A thumb presses this part to open a pocket case. It passes through the front wall from outside and pushes a spring leaf behind it. Measure from the wall's outer face, at the slot's centre.

The wall is 0.6 mm thick, with a slot 15.2 x 1.3 mm. The leaf's near face is 2.0 mm in. The leaf is 0.5 mm thick and has two openings, 1.8 x 1.2 mm, at 2.2 mm either side of centre; the part must be fixed there permanently, from inside. When pressed, the leaf bows, and its outer portions lag toward the button by up to 0.2 mm at 7.5 mm from centre.

Travel is 1.1 mm, ending on the wall. The leaf pushes back with up to 4.7 N, and a careless thumb may give 30 N. It may stand out 5 mm at most. It is handled daily, with sweat. Quantity: 200,000 a year.

Everything this part does lies in one flat outline, so I blank it from 1 mm brass C260, which upsets well for staking, and chrome it against sweat.

The blade outside is 16 mm long, with a bowed front that stands 3.4 mm from the wall at its middle. Behind it a 15 mm neck runs in the slot with 0.1 mm at each end. The blade overhangs the neck by 0.5 mm a side, 1.1 mm off the wall, and these ends are the stop. At 30 N, less the leaf's 4.7, they bear on about 0.8 mm² of wall: 32 MPa when centred.

Two pegs, 1.6 mm wide, go through the leaf and are upset to heads 2.2 x 1.6 x 0.3 mm. The neck's back touches the leaf only between ±3 mm, then falls away by 0.2 mm toward its ends, so the leaf can bow.

CAD program (CadQuery, mm):

```python
"""Button. It goes through the wall from outside; the face y = 0 bears on the leaf."""

import cadquery as cq

WALL = 0.6
LEAF_T = 0.5
LEAF_BOW = 1.4
BUTTON_L, BUTTON_T, BUTTON_SIDE, BUTTON_PEAK, BUTTON_R, BUTTON_CORNER, STROKE = 16, 1, 1.9, 4.1, 20, 0.5, 1.1
NECK_L, BACK_RELIEF = 15, 0.2  # the neck runs in the slot, and the blade's ends stop on the wall
PEG_X, PEG_W, PEG_L, PEG_HEAD = 2.2, 1.6, 1.15, (2.2, 0.3, 1.6)


def mirrored(corners):
    """A whole outline from the corners (x, y) of its right half."""
    return [*corners, *[(-x, y) for x, y in corners[::-1] if x]]


def button_corners(peg):
    """Bowed blade, neck and two pegs."""
    face = -LEAF_BOW - WALL
    return mirrored([(0, face - BUTTON_PEAK), (BUTTON_L / 2, face - BUTTON_SIDE),
                     (BUTTON_L / 2, face - STROKE), (NECK_L / 2, face - STROKE), (NECK_L / 2, -BACK_RELIEF),
                     (PEG_X + PEG_W / 2, 0), (PEG_X + PEG_W / 2, peg), (PEG_X - PEG_W / 2, peg), (PEG_X - PEG_W / 2, 0)])


staked = True

button = (
    cq.Workplane("XY")
    .workplane(offset=-BUTTON_T / 2)
    .polyline(button_corners(LEAF_T if staked else PEG_L))
    .close()
    .extrude(BUTTON_T)
    .edges("|Z").edges(">>Y[1]").fillet(BUTTON_CORNER)  # ends of the blade
    .edges("|Z").edges("<Y").fillet(BUTTON_R)  # peak of the bow
)
if staked:
    heads = (
        cq.Workplane("XY", origin=(0, LEAF_T, 0))
        .rarray(2 * PEG_X, 1, 2, 1)
        .box(*PEG_HEAD, centered=(True, False, True))
    )
    button = button.union(heads)

result = button
```
